- Holds the closed end loop of a tension spring on a cross pin, and lets it turn there as a mast swings by 90 degrees.
- Pin: 4 mm steel. Along it, 9.1 mm is free for each loop, between a fixed shoulder and a retaining clip.
- Loop: 0.9 mm stainless wire, 6.6 mm inside, its plane square to the pin and in the middle of that space.
- Beyond the loop, the spring's coils are 8.4 mm across and begin 6 mm from the pin's axis.
- The loop must neither wander along the pin nor climb off. It cannot be opened to fit it.
- Pull: 12 N at most.
- Dust, no lubrication.
- Four loops per robot. You may use more than one piece for each; count them for the yearly number, at 30 robots.

A loop that can't be opened won't pass over a flanged spool, so the spool has to be split. I make it from two equal collars, face to face, with the loop slipped on between them. That is eight a robot, 240 a year, all of one shape.

Each collar is 4.5 mm long, so a pair takes 9 of the 9.1 mm and turns freely. Next to the joint is a 6.5 mm waist, 1 mm long. Two of them make a 2 mm groove for the 0.9 mm wire, which fits round the waist with 0.1 mm to spare. The 10 mm flanges are 3.4 mm wider than the inside of the loop, so it can't climb out. Flanges of 12 mm would hold it too, but their rims, 6 mm from the pin's axis, would reach right to the spring's coils, with nothing to spare for a loop that comes out a little short. At 10 mm there is 1 mm to the coils.

With only 12 N to carry, the material is chosen for rubbing. Acetal runs dry on the steel pin and doesn't wear the wire. The 4.1 mm bore turns on the pin. At this number, turning from rod is the plain way.

The model, in CadQuery:

```python
"""Spring collar. Two of them, face to face, make the spool in a spring's loop."""

import cadquery as cq

LEAD_IN = 0.4
PIVOT = 4
SPOOL = (10, 9, 6.5)


def closed(profile):
    """An outer profile, closed on the axis."""
    return [(0, profile[0][1]), *profile, (0, profile[-1][1])]


SPRING_COLLAR = [(SPOOL[2] / 2, 0), (SPOOL[2] / 2, 1), (SPOOL[0] / 2, 1), (SPOOL[0] / 2, SPOOL[1] / 2 - 1.5), (SPOOL[0] / 2 - 1.5, SPOOL[1] / 2)]

collar = cq.Workplane("XZ").polyline(closed(SPRING_COLLAR)).close().revolve(360, (0, 0, 0), (0, 1, 0))

# A bore with a lead-in at its mouth.
collar = collar.faces("<Z").workplane().hole(PIVOT + 0.1)
collar = collar.faces("<Z").edges(cq.selectors.RadiusNthSelector(0)).chamfer(LEAD_IN)

result = collar
```
